Under a factory vehicle, a drive frame rocks up to 9° each way on a fixed pin through the foot of a column. A plain bearing on each side of the foot carries the frame and keeps it central. Datum: the inner face of the plate that holds the bearing.

- Plate: 12 mm thick, bore 20.00 mm.
- Pin: 15.95 mm diameter, greased at assembly.
- Column foot: flat face 12 mm from the datum; side play wanted 0.25 mm.
- Above the foot's flat, the full round of the column stands 2 mm proud, starting 14 mm from the pin's axis. The bearing must pass under it.
- Load 1.0 kN, slow rocking, dusty air.
- 800 a year.

Slow rocking under grease suits phosphor bronze, turned from bar. Bore and seat are cut in one chucking, so they run true to each other.

The seat is 20.04 mm for a firm press in the plate. Pressing closes the bore by about 0.03 mm, so it is made 16.08 mm and ends near 16.05 inside the plate, which leaves 0.1 mm on the pin. Under the flange nothing squeezes it: there it stays 16.08 mm, with 0.13 mm on the pin.

A thick flange replaces a separate spacer: 11.75 mm fills the 12 mm to the foot and leaves the 0.25 mm of play. At 23 mm diameter it reaches 11.5 mm from the axis and stays 2.5 mm clear of the column's round part. The flange also lengthens the bore to 23.75 mm, but its wider part carries only once the tighter part has worn by 0.015 mm. Until then the 12 mm in the plate take the load: 1000 / (16 x 12) = 5.2 MPa, still a light pressure for bronze.

CAD program (FreeCAD, mm):

```python
"""Pivot bush.

z = 0 is the flange's face towards the column's foot. The brief's datum, the plate's inner face, lies at z = 11.75,
and the seat runs from there to z = 23.75.
"""

import FreeCAD as App
import Part
from FreeCAD import Vector

EDGE = 0.5                                  # lead-in on shaft ends and bores
PRESS = 0.04                                # H7/s6: interference of the seat in the plate
CLOSING = 0.08                              # the pivot bushes are bored so much over; pressing takes 0.03 of it inside the plate
PIVOT_D = 16
CHEEK_X = 26
CHEEK_T = 12
PIVOT_BUSH_D, PIVOT_FLANGE_D, FOOT_PLAY = 20, 23, 0.25
FOOT_FLATS = 28


def contour(steps, edge=EDGE, inside=False):
    """Points (r, z) along turned steps [(diameter, end)] that begin at z = 0, with each proud corner chamfered."""
    way, points = (1 if inside else -1), []
    for k, (d, end) in enumerate(steps):
        start = steps[k - 1][1] if k else 0
        proud = [not 0 <= n < len(steps) or way * (steps[n][0] - d) > 2 * edge for n in (k - 1, k + 1)]
        points += [(d / 2 + way * edge, start), (d / 2, start + edge)] if proud[0] else [(d / 2, start)]
        points += [(d / 2, end - edge), (d / 2 + way * edge, end)] if proud[1] else [(d / 2, end)]
    return points


def section(outside, bore, edge=EDGE):
    """The half section of a turned piece."""
    corners = contour(outside, edge) + contour(bore, edge, inside=True)[::-1]
    points = [Vector(r, 0, z) for r, z in corners]
    return Part.Face(Part.makePolygon(points + points[:1]))


PIVOT_FLANGE_T = CHEEK_X - FOOT_FLATS / 2 - FOOT_PLAY
PIVOT_BUSH = [(PIVOT_FLANGE_D, PIVOT_FLANGE_T), (PIVOT_BUSH_D + PRESS, PIVOT_FLANGE_T + CHEEK_T)], [(PIVOT_D + CLOSING, PIVOT_FLANGE_T + CHEEK_T)]

bush = section(*PIVOT_BUSH).revolve(Vector(0, 0, 0), Vector(0, 0, 1), 360)

result = bush
Part.show(result)
```
